A moving plate squeezes a tissue stack, 200 mm long and 100 mm high, against a wall with 502 N (in misuse 753 N on the last 50 mm), then forms one side of a spout that points left, over which a bag is pulled. Taking lengths from the channel's entrance and heights from the table, the table ends at 220 mm, a pusher stops at 305 mm, and a cylinder pushes the plate's back at 112 mm, 30 mm up. A flat cover 100 mm wide, centred on the cylinder, will be welded on 21 mm behind the working face to take the return pull, and a 15 mm thick guide arm comes up through the table at 131.5 mm, its tongue ending 13 mm up and flush with the working face. The plate slides 50 mm, clear of the table, 400,000 times a year; 60 are needed a year.

The plate is 3 mm S355, laser-cut and folded into a C with a smooth face.

It is 126 mm high and runs 2 mm above the table. Two 21 mm flanges, 220 mm long, stiffen it and give the cover its seat. A notch 15.3 mm wide and 11 mm high passes through lower flange and web, so the arm's tongue can be welded in flush.

Past the flanges the web becomes a tapered blade, 306 mm from the entrance at its tip. It drops 3 mm below the flange, which is 1 mm under the table's face, and holds the bag's rim down. The lower slot is 12 mm wide, so this deeper part starts clear of the table's edge.

At the slots, 201 N at 40 mm bends a 99 × 3 mm root: 54 MPa. The misuse load gives 279 MPa, more than S235 could bear.

The model, in FreeCAD:

```python
"""Far press plate.

x = 0 is the channel's entrance, and the spout points to -x; y = 0 is the working face, with the flanges toward -y.
z = 0 is the lower flange's underside, 2 mm above the table.
"""

import FreeCAD as App
import Part
from FreeCAD import Vector

TABLE_W = 750
TUBE = 25
SIDE_X = 239  # from the table's middle to the frame rail under it that carries this plate's guide
PUSHER_STROKE = 300
PLATE_T, PLATE_BEND = 3, 6  # the blades have no rib and need 3 mm S355, which folds no tighter than this
FLANGE_L, BLADE_DROP, BLADE_UNDER, CORNER_R = 220, 29, 1, 5  # a blade's lower edge lies under the table's face, and holds the bag's rim out of the stack's way
LOWER_RELIEF_W, UPPER_RELIEF_W, BLADE_EAR_R = 12, 6, 3  # a slot parts each bend from the blade; its round end is widest where the stack bends the root most
SPOUT_OVER = 1
LIP_W = 21
FLOOR_GAP = 2
PRESS_START = TABLE_W / 2 - FLANGE_L
PUSHER_T = 4
PUSHER_BACK = 36
FAR_CAP_X, FAR_HIGH = -120, 128
BLOCK_TOP = 13  # MGN12H block
BACKING_T = 4
BACKING_GROOVE = 0.5
CARRIER_T = 11
ARM_T = 15
ARM_TONGUE = 11
ARM_PLAY = 0.3
ARM_X = SIDE_X + TUBE / 2 + BACKING_T - BACKING_GROOVE + BLOCK_TOP + CARRIER_T + ARM_T / 2


def spout_tip(cap_x):
    """From the middle of the table."""
    return abs(cap_x) + PUSHER_BACK + PUSHER_T + PUSHER_STROKE + SPOUT_OVER


def edges_at(shape, points):
    """The edges with their middles at the points."""
    return [e for e in shape.Edges if any(e.CenterOfMass.distanceToPoint(p) < 0.01 for p in points)]


def web(high, long, under):
    """The flat between a channel's two bends, and the tapered spout blade over which the bag is pulled; the blade reaches `under` the lower flange."""
    bend, ear, top_ear = PLATE_T + PLATE_BEND, FLANGE_L + LOWER_RELIEF_W, FLANGE_L + UPPER_RELIEF_W
    top = high - bend
    lower_relief = Part.Arc(Vector(-FLANGE_L, 0, bend),
                            Vector(-FLANGE_L - LOWER_RELIEF_W / 2, 0, bend + LOWER_RELIEF_W / 2),
                            Vector(-ear, 0, bend)).toShape()
    blade = Part.makePolygon([Vector(-x, 0, z) for x, z in (
        (ear, bend), (ear, -under), (long, -under), (long, high - BLADE_DROP), (top_ear, high - PLATE_T), (top_ear, top))])
    upper_relief = Part.Arc(Vector(-top_ear, 0, top),
                            Vector(-FLANGE_L - UPPER_RELIEF_W / 2, 0, top - UPPER_RELIEF_W / 2),
                            Vector(-FLANGE_L, 0, top)).toShape()
    flat = Part.makePolygon([Vector(-x, 0, z) for x, z in ((FLANGE_L, top), (0, top), (0, bend), (FLANGE_L, bend))])
    outline = Part.Wire([lower_relief] + blade.Edges + [upper_relief] + flat.Edges)
    solid = Part.Face(outline).extrude(Vector(0, -PLATE_T, 0))

    y = -PLATE_T / 2
    solid = solid.makeFillet(CORNER_R, edges_at(solid, [Vector(-long, y, -under), Vector(-long, y, high - BLADE_DROP)]))
    return solid.makeFillet(BLADE_EAR_R, edges_at(solid, [Vector(-ear, y, -under), Vector(-top_ear, y, high - PLATE_T)]))


high = FAR_HIGH - FLOOR_GAP
long = spout_tip(FAR_CAP_X) - PRESS_START
under = BLADE_UNDER + FLOOR_GAP
notch_x = ARM_X - PRESS_START

t = PLATE_T
outline = [(0, 0), (LIP_W, 0), (LIP_W, t), (t, t), (t, high - t), (LIP_W, high - t), (LIP_W, high), (0, high), (0, 0)]
section = Part.Face(Part.makePolygon([Vector(0, -y, z) for y, z in outline]))
folded = section.extrude(Vector(-FLANGE_L, 0, 0))
folded = folded.makeFillet(PLATE_BEND, edges_at(folded, [Vector(-FLANGE_L / 2, -t, z) for z in (t, high - t)]))
folded = folded.makeFillet(PLATE_BEND + t, edges_at(folded, [Vector(-FLANGE_L / 2, 0, z) for z in (0, high)]))
folded = folded.makeFillet(CORNER_R, edges_at(folded, [Vector(x, -LIP_W, z) for x in (0, -FLANGE_L) for z in (t / 2, high - t / 2)]))
folded = folded.fuse(web(high, long, under)).removeSplitter()

# through the lower flange and its bend, for the guide arm
notch_w = ARM_T + ARM_PLAY
notch = Part.makeBox(notch_w, LIP_W, ARM_TONGUE, Vector(-notch_x - notch_w / 2, -LIP_W, 0))

result = folded.cut(notch).removeSplitter()
Part.show(result)
```
